Design the bracket that hangs a drone's rotor arm under its tubular axle. Datum: on the axle's centreline above the arm's middle, x outboard along the tube, y fore and aft.

- Tube: 19.96 mm outside with a thin wall. It has a 19 x 9 mm window underneath, centred at x = -3.5, and a 3.03 mm hole through both walls, vertical, at x = 10.5.
- Arm: a flat plate whose top face lies 32 mm below the datum, with 2.4 mm holes at (±10, ±16) for 2.2 mm thread-forming screws.
- Six 2 mm wires drop out of the window; three leave forward and three aft, along the arm.
- A nylon wire guard, 18.7 x 8.7 mm outside, stands on the arm and reaches up through the window, to keep the wires off the tube's cut edge. Its shoulder, 13 mm wide, lies under the bracket's inboard end, 12.2 mm below the datum.
- Wire connectors occupy the arm from y = ±33 outward.
- Load: 22 N of lift, and 1.27 N·m about the tube when one rotor pulls alone.
- The bracket slides on from the tube's end.
- Ten a year, dry use.

The arm must not rock, so fit matters more than strength. A long bore in sintered nylon would touch wherever it happened to be high. I let it bear on two lands only, 6 and 8 mm long at the ends of a 30 mm body, and bore them in line to 20.03 mm.

Friction on a thin tube can't be trusted with 1.27 N·m, and clamping would crush it. A 3 mm pin goes up from the foot through both walls, in a hole reamed square to the foot. Each wall pushes with 1.27 / 0.0195 = 65 N, about 14 MPa on the short length of nylon above the tube. The hole opens into the hollow 20 mm above the arm, so the pin is 43.9 mm long and stands on the arm, which keeps it in. One under 41 mm would drop out of the tube's upper wall.

The foot is 44 mm wide, so the screws at y = ±16 have a wide stance. Between tube and foot the body is hollow with 1.4 mm walls. The wires come down through a slot matching the window and leave by an 8 x 3 mm gate at each side.

CAD program (CadQuery, mm):

```python
"""Saddle. Hangs a rotor arm under the axle; x points outward. Two bored lands carry it, a pin takes the arm's torque, and the arm is screwed flat on its foot."""

import cadquery as cq

AXLE_D = 20
BOND = 0.3
REAMED = 0.03
LEAD_IN = 0.3
KEY_D = 3
SADDLE_L, SADDLE_R, SADDLE_WALL, SADDLE_KNEE = 30, 13.5, 1.4, 20
SADDLE_FOOT, SADDLE_FOOT_T = 44, 4
SADDLE_SCREWS, SADDLE_PILOT_L = [(x, y) for x in (-10, 10) for y in (-16, 16)], 8
SADDLE_HOLLOW = (SADDLE_L - 2 * SADDLE_WALL, 2 * (SADDLE_R - SADDLE_WALL))
SADDLE_LANDS, LAND_R, LAND_FLAT, FOOT_POCKET_W = (-9, 7), 11.7, (13, 12), 13  # the bore bears outside these two places; width and depth of the lands' flat
SEAM_W, SEAM_DEPTH = 0.6, 0.3
PIN_X = 10.5
PIN_HOLE_TOP = 12.6
WINDOW, WINDOW_X, WIRE_GATE = (19, 9), -3.5, (8, 3)  # the motors' sockets pass through the axle's window
ARM_Z = -32
TAPPER_PILOT = 1.7


def through_bore(d, length, play=BOND):
    """A seat along x, with a lead-in at both ends."""
    r, x = (d + play) / 2, length / 2
    return (
        cq.Workplane("XY")
        .polyline([(-x, 0), (x, 0), (x, r + LEAD_IN), (x - LEAD_IN, r), (LEAD_IN - x, r), (-x, r + LEAD_IN)])
        .close()
        .revolve(360, (0, 0), (1, 0))
    )


bore, (inner, outer) = through_bore(AXLE_D, SADDLE_L, REAMED), SADDLE_LANDS
foot, sole = SADDLE_FOOT / 2, ARM_Z + SADDLE_FOOT_T

half = [(SADDLE_R, -SADDLE_KNEE), (foot - 2, sole + 2), (foot, sole), (foot, ARM_Z)]
saddle = (
    cq.Workplane("YZ")
    .moveTo(SADDLE_R, 0)
    .threePointArc((0, SADDLE_R), (-SADDLE_R, 0))
    .polyline([(-y, z) for y, z in half] + half[::-1], includeCurrent=True)
    .close()
    .extrude(SADDLE_L / 2, both=True)
)
seams = (
    cq.Workplane("YZ")
    .pushPoints([(-SADDLE_R, 0), (SADDLE_R, 0)])
    .rect(2 * SEAM_DEPTH, SEAM_W)
    .extrude(SADDLE_L / 2, both=True)
)

land = cq.Sketch().circle(LAND_R).push([(0, -LAND_FLAT[1] / 2)]).rect(*LAND_FLAT).reset().clean()
# the hollow under the tube, less the lands
hollow = (
    cq.Workplane("YZ")
    .center(0, -2 * SEAM_W + ARM_Z / 2)
    .rect(SADDLE_HOLLOW[1], -ARM_Z)
    .extrude(SADDLE_HOLLOW[0] / 2, both=True)
    .cut(cq.Workplane("YZ").placeSketch(land).extrude(SADDLE_L / 2, both=True))
)
# the relief between the lands
relief = cq.Workplane("YZ", origin=(inner, 0, 0)).placeSketch(land).extrude(outer - inner)

# a pocket in the foot, between the screws
half = [(SADDLE_HOLLOW[1] / 2, -SADDLE_KNEE - SADDLE_WALL / 2), (foot - SADDLE_WALL, sole - SADDLE_WALL / 2), (foot - SADDLE_WALL, ARM_Z)]
pocket = (
    cq.Workplane("YZ")
    .polyline([(-y, z) for y, z in half] + half[::-1])
    .close()
    .extrude(FOOT_POCKET_W / 2, both=True)
)

window = cq.Workplane("XY").center(WINDOW_X, 0).slot2D(*WINDOW).extrude(ARM_Z)
arm_plane = cq.Workplane("XY", origin=(0, 0, ARM_Z))
wire_gate = arm_plane.box(WIRE_GATE[0], SADDLE_FOOT, WIRE_GATE[1], centered=(True, True, False))
pilots = arm_plane.pushPoints(SADDLE_SCREWS).circle(TAPPER_PILOT / 2).extrude(SADDLE_PILOT_L)
pin_hole = arm_plane.pushPoints([(PIN_X, 0)]).circle((KEY_D + REAMED) / 2).extrude(PIN_HOLE_TOP - ARM_Z)

result = (
    saddle.cut(seams)
    .cut(hollow)
    .cut(relief)
    .cut(pocket)
    .cut(window)
    .cut(wire_gate)
    .cut(pilots)
    .cut(pin_hole)
    .cut(bore)
)
```
